Enamelled 0.85 mm wire at 24 V is wound tightly into the slots of a steel stator, and each slot needs insulation from the sheets' punched edges, at up to 125 °C, where the driver cuts back. Measured from the stator's axis, the slot's foot is a flat 1.8 wide at 18; its flanks are 13.7 long and spread 10 degrees each from the slot's centre; the tooth tips close it at 31.6, but for a 2 mm mouth, or 4.3 in three of the slots. The stack is 26 long. On each of its faces lies a moulded insulator whose ring reaches radius 18.7 and whose lips begin at 31.6, with arms as wide as the 4.5 mm teeth between them; its pegs enter the slot's foot. Eighteen a wheel make 216,000 a year.

Space in the slot belongs to copper, so the liner is 0.2 mm polyester film. It is cut flat on a steel-rule die and folded hot, since cold film would spring open.

One piece covers the foot, both flanks and 2.1 mm under each tooth tip. Those lips stop just short of the narrow mouth's edges, so the wire can still enter. The bends have an inner radius of 0.2.

The joint at the stack's end is the risky place, where wire turns over a sharp steel edge. There the film has an ear along each flank that stands 0.6 beyond the stack, beside the insulator's arm. The ears run from 18.9 to 31.1 along the tooth, so they fit between the insulator's ring and its lips. The rest of the film ends flush with the stack.

The model, in build123d:

```python
"""Slot liner. It covers the foot, both flanks and both tips of the slot on +x, and its ears cover the teeth's edges."""

import math
from build123d import *

TEETH = 18
LAMINATION_T = 0.5
LAMINATIONS = 52  # with the end lamination
STACK_Z = LAMINATIONS * LAMINATION_T / 2
TOOTH_W = 4.5
SLOT_FOOT = 18
TOOTH_TIP = 31.6
HALF_PITCH = 180 / TEETH
LINER_T = 0.2
LINER_BEND_R = 0.2
LINER_LIP = 2.1  # under the tooth's tip
LINER_EAR = 0.6  # beyond each face of the stack
LINER_EAR_X = (18.9, 31.1)


def polar(radius, degrees):
    return radius * math.cos(math.radians(degrees)), radius * math.sin(math.radians(degrees))


def turned(x, y, degrees):
    c, s = polar(1, degrees)
    return x * c - y * s, x * s + y * c


def lean(height, degrees):
    return height * math.tan(math.radians(degrees))


def liner_outline(inset):
    """The corners of a liner's face that lies so far from the steel, from one lip round the slot's foot to the other."""
    flank = TOOTH_W / 2 + inset
    foot = (SLOT_FOOT + inset, lean(SLOT_FOOT + inset, HALF_PITCH) - flank / math.cos(math.radians(HALF_PITCH)))
    side = [foot, turned(TOOTH_TIP - inset, -flank, HALF_PITCH), turned(TOOTH_TIP - inset, -TOOTH_W / 2 - LINER_LIP, HALF_PITCH)]
    return [(x, -y) for x, y in side[::-1]] + side


with BuildPart() as liner:
    with BuildSketch():
        with BuildLine():
            outer, inner = liner_outline(0), liner_outline(LINER_T)
            FilletPolyline(*outer, radius=LINER_BEND_R + LINER_T)
            FilletPolyline(*inner, radius=LINER_BEND_R)
            Line(outer[0], inner[0])
            Line(outer[-1], inner[-1])
        make_face()
    extrude(amount=STACK_Z, both=True)
    with BuildSketch():
        with Locations(*[Rot(0, 0, side * HALF_PITCH) * Pos(sum(LINER_EAR_X) / 2, -side * (TOOTH_W + LINER_T) / 2) for side in (1, -1)]):
            Rectangle(LINER_EAR_X[1] - LINER_EAR_X[0], LINER_T)
    extrude(amount=STACK_Z + LINER_EAR, both=True)

result = liner.part
```
